This is the body of the elbow joint in a 3 kg bench robot arm, used in dust and splashes, with 65 Nm peak torque; we need 1,000 a year. With z along the joint's axis from its output seam, it holds a 76 x 8 mm output bearing from z = 12.5 behind an M80 x 0.75 ring nut, a 70 mm gear ring that ends at z = 35.5 (54 mm spigot, sixteen M3 screws on a 62 mm circle), the motor shaft's front plate (54 mm across, its rim from z = 38.5 to 43.5), a 68 mm stator from z = 48.5 and a brake plate at z = 71.5 (79 mm across, four M2.5 screws on a 74 mm circle). The upper arm's 72 mm spigot arrives square to the axis at z = 58, its seam 48 mm out, with sixteen radial M3 screws and a 3 mm key pin 45° round from the cap's side; nine wires run from there to the cap, whose skirt is 87.6 mm inside and covers a rim that slopes 20.5° through z = 94.3. On the output side the forearm's 78.4 mm lip turns inside the housing as far as z = 8, and the rubber band round that lip seals on the housing's end face at z = 5.8.

One body has to line up bearing, gear and motor and also carry the upper arm, so I make it a T-shaped A356 gravity die casting with machined seats. The barrel is 84 mm across, which leaves 4 mm round the output bearing. A slanted cowl stands 1.1 mm proud on the far side and still clears the cap's skirt.

An 8 mm web between gear and motor takes the sixteen gear screws. At 65 Nm each carries 65 / 0.031 / 16 = 131 N. The bearing seat and the web's 54 mm pilot are bored in one set-up, because together they centre the gear.

The port ends in a lip 3.2 mm thick, thin enough for the radial screws to draw it onto the spigot. Behind the lip the port's cored wall is up to 15 mm deep at its sides. A straight wall would drag on the die's core, so it has 1° of draft, which takes 0.3 mm off its radius at the bottom. An 18 mm wide slot leads the wires from the port to the cap end. Its floor stays 2.4 mm outside the stator's seat, so the motor remains enclosed.

The model, in CadQuery:

```python
"""Elbow housing."""

import math
import cadquery as cq

LEAD_IN = 0.5             # chamfer at bores, spigots and shaft ends
EDGE = 0.3                # chamfer at thin rims
FINE_PLAY = 0.005         # off the radius of a spigot that centres the gear
RACE_GRIP = 0.005         # onto the radius of a shaft under a bearing, and of the bore in which a bearing floats
CAST_STOCK, END_STOCK = 1.5, 3      # on cast seats, and on end faces, whose stock holds their draft
CORE_DRAFT = 1            # degrees, on the port's cored wall
PITCH = {2: 0.4, 2.5: 0.45, 3: 0.5, 4: 0.7, 5: 0.8, 6: 1}
SUNK_HEAD = {2.5: 4.7, 3: 5.5}                                           # ISO 14581
TAP_RUN_OUT = 3           # pitches drilled past a thread
RELIEF = 1.2
RING_WIDTH = 2.2          # bright ring beside each seam
SEAM_GAP = 0.2            # band to housing
KEY_ANGLE, KEY_FIT = 45, 0.1
HEAD_SINK = 0.15
PLATE_ANGLES = (25, 116, 198, 303)
SMALL_SCREW = 2.5
GEAR_SCREW = 3
CREASE, CREASE_SLOPE, BLEND_WRAP, BLEND_FIT = 0.4, 40, 85, 0.001             # the blend meets the barrel within BLEND_FIT
CHANNEL_TAIL = 10
STATOR_STOP = 0.7
GASKET_FITTED = 1.4


class Size:
    """One size of joint. Its z runs from the seam toward the cap, its x toward the port."""

    def __init__(self):
        self.rim = self.band + SEAM_GAP                      # the housing begins
        self.lip = self.bore - 0.3                           # the mating lip runs inside the housing's rim
        self.hollow = self.spigot - 2.5                      # cored bore behind a lip
        self.seam_z = self.band / 2                          # screws and key lie under the band
        self.key_floor = self.seam_z - self.key[0] / 2 - EDGE
        self.roller_seat = self.roller[1] / 2
        self.outer_thread = self.bore + 0.5
        self.chamber = self.roller_seat - self.land - 0.5    # the shoulder behind the output bearing
        self.nut_z = self.lip_end + 0.5
        self.roller_z = self.nut_z + self.nut
        self.roller_end = self.roller_z + self.roller[2]
        self.sleeve_end = self.roller_end + self.nut
        self.gear_z = self.sleeve_end + 0.5 + GEAR_SCREW     # face of the rigid ring
        self.web_z = self.gear_z + self.rigid_width
        self.web_back = self.web_z + self.web
        self.stack_z = self.web_back + 1 + self.end_turns
        self.stack_end = self.stack_z + self.stack
        self.deck = self.stack_end + self.end_turns + 2      # seat of the brake plate
        self.channel_floor = self.stator + 2.4


class Large(Size):
    """The elbow's size."""

    skin, port, cowl, band = 42, 41.5, 1.1, 5.6
    cap_wall, step, step_slope = 1.8, 39.5, 20.5
    cap_circle = 37
    bore, spigot, lip_end, screw, seams, key = 39.5, 36, 8, 3, 16, (3, 8)
    roller, roller_edge, land, nut = (60, 76, 8), 0.3, 2, 4
    rigid_width, pilot, gears, gear_circle, web = 7.5, 27, 16, 31, 8
    stator, stack, end_turns = 34, 17, 4
    channel = 18


LARGE = Large()


class Tee:
    """A housing: its port's axis lies `cross` behind the seam, and the port's seam `reach` from the joint's axis."""

    def __init__(self, size, cross, reach, crown):
        self.size, self.cross, self.reach, self.crown = size, cross, reach, crown
        self.port = cq.Plane(origin=(reach, 0, cross), xDir=(0, 0, 1), normal=(1, 0, 0))


ELBOW = Tee(LARGE, 58, 48, 49.5)


def tan(degrees):
    return math.tan(math.radians(degrees))


def polar(radius, degrees):
    return radius * math.cos(math.radians(degrees)), radius * math.sin(math.radians(degrees))


def chamfered(corners):
    """Corners (r, z) or (r, z, chamfer) as plain points."""
    points = []
    for k, (r, z, *chamfer) in enumerate(corners):
        for other in (corners[k - 1], corners[(k + 1) % len(corners)]) if chamfer else ():
            share = chamfer[0] / math.dist((r, z), other[:2])
            points.append((r + (other[0] - r) * share, z + (other[1] - z) * share))
        points += [] if chamfer else [(r, z)]
    return points


def turned(*corners):
    """A half section, revolved about z."""
    return cq.Workplane("XZ").polyline(chamfered(corners)).close().revolve(360, (0, 0), (0, 1))


def slanted(height, slope):
    """A plane that rises toward the port."""
    return cq.Plane(origin=(0, 0, height), xDir=(1, 0, tan(slope)), normal=(-tan(slope), 0, 1))


def above(plane, offset=0):
    """A block that fills the space above a plane."""
    return cq.Workplane(plane).workplane(offset=offset).rect(300, 300).extrude(300)


def lip_corners(size, root):
    """The lip that takes the upper arm's spigot, from its outer shoulder over to its inner one."""
    return [(root, -RING_WIDTH), (size.lip, -RING_WIDTH), (size.lip, size.lip_end, EDGE),
            (size.spigot, size.lip_end, LEAD_IN), (size.spigot, -RING_WIDTH), (size.hollow - 1, -RING_WIDTH)]


def lip_waste(size, place):
    """Lip, key slot with its lead-in, and countersunk holes, machined on a blank."""
    far, root, slot = size.lip_end + 2 * END_STOCK, size.skin + 3, size.key[0] + KEY_FIT
    corners, mouth = lip_corners(size, root), (slot + 2 * LEAD_IN) / math.sqrt(2)
    middle, wall = (size.lip + size.spigot) / 2, size.lip - size.spigot
    lead_in = (
        cq.Workplane("XY")
        .box(wall + 2, mouth, mouth)
        .rotate((0, 0, 0), (1, 0, 0), 45)
        .translate((middle, 0, size.lip_end))
    )
    key = (
        cq.Workplane("XY", origin=(middle, 0, size.key_floor))
        .box(wall + 2, slot, size.lip_end, centered=(True, True, False))
        .union(lead_in)
        .rotate((0, 0, 0), (0, 0, 1), KEY_ANGLE)
    )
    head, hole = SUNK_HEAD[size.screw] / 2, size.screw / 2 + 0.1
    screw = (
        cq.Workplane("XY")
        .polyline([(-wall - 1, 0), (-wall - 1, hole), (hole - head, hole), (1, head + 1), (1, 0)])
        .close()
        .revolve(360, (0, 0), (1, 0))
    )
    screws = (
        cq.Workplane("XY", origin=(0, 0, size.seam_z))
        .polarArray(size.lip - HEAD_SINK, 180 / size.seams, 360, size.seams)
        .eachpoint(lambda loc: screw.val().moved(loc), useLocalCoordinates=True)
    )
    waste = turned(*corners, (corners[-1][0], far), (root, far)).union(key).union(screws)
    return cq.Workplane(obj=waste.val().moved(cq.Location(place)))


def rim_plane(tee):
    size = tee.size
    return slanted(tee.cross + size.step - size.cap_wall - GASKET_FITTED, size.step_slope)


def blend_rail(tee, share, count=72):
    """One rail of the blend that flows from the port's rim (0) into the barrel (1)."""
    size, points = tee.size, []
    below = tee.cross - size.rim - 0.8
    for k in range(count):
        up, side = polar(1, 45 + k * 360 / count)
        wrap = BLEND_WRAP * side
        start = cq.Vector(tee.reach - RING_WIDTH + CAST_STOCK, size.port * side, size.port * up)
        end = cq.Vector(*polar(size.skin, wrap), up * ((tee.crown + below) / 2 + up * (tee.crown - below) / 2))
        knee = cq.Vector((size.skin ** 2 - start.y * end.y) / end.x, start.y, start.z)
        points.append(start * (1 - share) ** 2 + knee * (2 * share * (1 - share)) + end * share ** 2 + cq.Vector(0, 0, tee.cross))
    return cq.Wire.assembleEdges([cq.Edge.makeSpline(points, periodic=True, parameters=list(range(count + 1)))])


def housing_blank(tee):
    """The outside as cast: barrel, blend, port and the cowl that ends in a slanted crease."""
    size, length = tee.size, 2.3 * tee.cross
    rails = [blend_rail(tee, k / 6) for k in range(7)]
    blend = cq.Workplane(obj=cq.Solid.makeLoft(rails)).faces("%BSPLINE").val()
    rims = sorted((e for e in blend.Edges() if e.IsClosed()), key=lambda e: e.Length())
    mouth, saddle = (cq.Wire.assembleEdges([edge]) for edge in rims)
    barrel = cq.Workplane(obj=cq.Solid.makeCylinder(size.skin, length).moved(cq.Location((0, 0, 0), (0, 0, 1), 150)))
    wall = barrel.faces("%CYLINDER").val().addHole(saddle).fix()
    shell = cq.Shell.makeShell([wall, blend, cq.Face.makeFromWires(mouth), *barrel.faces("%PLANE").vals()])
    cowl = (
        cq.Workplane("XY")
        .circle(size.skin + CREASE)
        .extrude(length - 1)
        .rotate((0, 0, 0), (0, 0, 1), 20)
        .translate((CREASE - size.cowl, 0, 0))
        .intersect(above(slanted(tee.cross, CREASE_SLOPE)))
    )
    port = (
        cq.Workplane(tee.port)
        .workplane(offset=-RING_WIDTH)
        .circle(size.lip + CAST_STOCK)
        .extrude(RING_WIDTH + size.lip_end + END_STOCK)
    )
    return (
        cq.Workplane(obj=cq.Solid.makeSolid(shell).fix().fuse(cowl.val(), tol=BLEND_FIT))
        .union(port)
        .cut(above(rim_plane(tee), END_STOCK))
        .intersect(above(cq.Plane.XY(), size.rim - END_STOCK))
    )


def port_room(tee):
    """The core draws out through the port: full radius at the lip's inner shoulder, less toward the bottom."""
    size = tee.size
    beyond, depth = size.lip_end + END_STOCK, tee.reach - 0.74 * size.skin      # out and in from the port's seam
    core = cq.Solid.makeCone(
        size.hollow - (depth - RING_WIDTH) * tan(CORE_DRAFT),
        size.hollow + (beyond + RING_WIDTH) * tan(CORE_DRAFT),
        beyond + depth,
        cq.Vector(0, 0, -depth),
    )
    return (
        cq.Workplane(obj=core.moved(cq.Location(tee.port)))
        .cut(cq.Workplane("XY").circle(size.skin + 0.5).extrude(2 * tee.cross))
    )


def channel_span(tee):
    """The cable way's ends, from the port's axis toward the cap."""
    return -CHANNEL_TAIL, tee.size.hollow - 0.7


def gear_end_corners(size):
    """From the ring nut's relief inward: the output bearing's seat, and the pilot of rigid ring and front plate, all bored in one set-up."""
    roller, pilot = size.roller_seat + RACE_GRIP, size.pilot + FINE_PLAY
    return [(roller, size.roller_z, size.roller_edge), (roller, size.roller_end), (size.chamber, size.roller_end, EDGE), (size.chamber, size.web_z),
            (pilot, size.web_z, LEAD_IN), (pilot, size.web_back)]


tee = ELBOW

size, top = tee.size, 2.3 * tee.cross
neck, thread, relief = size.stator - STATOR_STOP, size.outer_thread, size.roller_z - RELIEF
start, end = channel_span(tee)

bores = turned((0, 0), (size.skin + 2, 0), (size.skin + 2, size.rim), (thread, size.rim, 0.1), (thread, relief), (thread + 0.1, relief),
               (thread + 0.1, size.roller_z), *gear_end_corners(size), (neck, size.web_back), (neck, size.stack_z),
               (size.stator, size.stack_z), (size.stator, size.deck, LEAD_IN), (size.bore, size.deck), (size.bore, top), (0, top))
channel = (
    cq.Workplane(tee.port)
    .center((start + end) / 2, 0)
    .slot2D(end - start, size.channel)
    .extrude(size.channel_floor - tee.reach)
)
gear_holes = (
    cq.Workplane("XY", origin=(0, 0, size.web_z))
    .polarArray(size.gear_circle, 180 / size.gears, 360, size.gears)
    .circle(GEAR_SCREW / 2)
    .extrude(size.web)
)

result = (
    housing_blank(tee)
    .cut(port_room(tee))
    .cut(bores)
    .cut(above(rim_plane(tee)))
    .cut(lip_waste(size, tee.port))
    .cut(channel)
    .cut(gear_holes)
    .copyWorkplane(cq.Workplane("XY", origin=(0, 0, size.deck)))
    .pushPoints([polar(size.cap_circle, angle) for angle in PLATE_ANGLES])
    .cboreHole(SMALL_SCREW - PITCH[SMALL_SCREW], SMALL_SCREW, 7, 7 + TAP_RUN_OUT * PITCH[SMALL_SCREW])
)
```
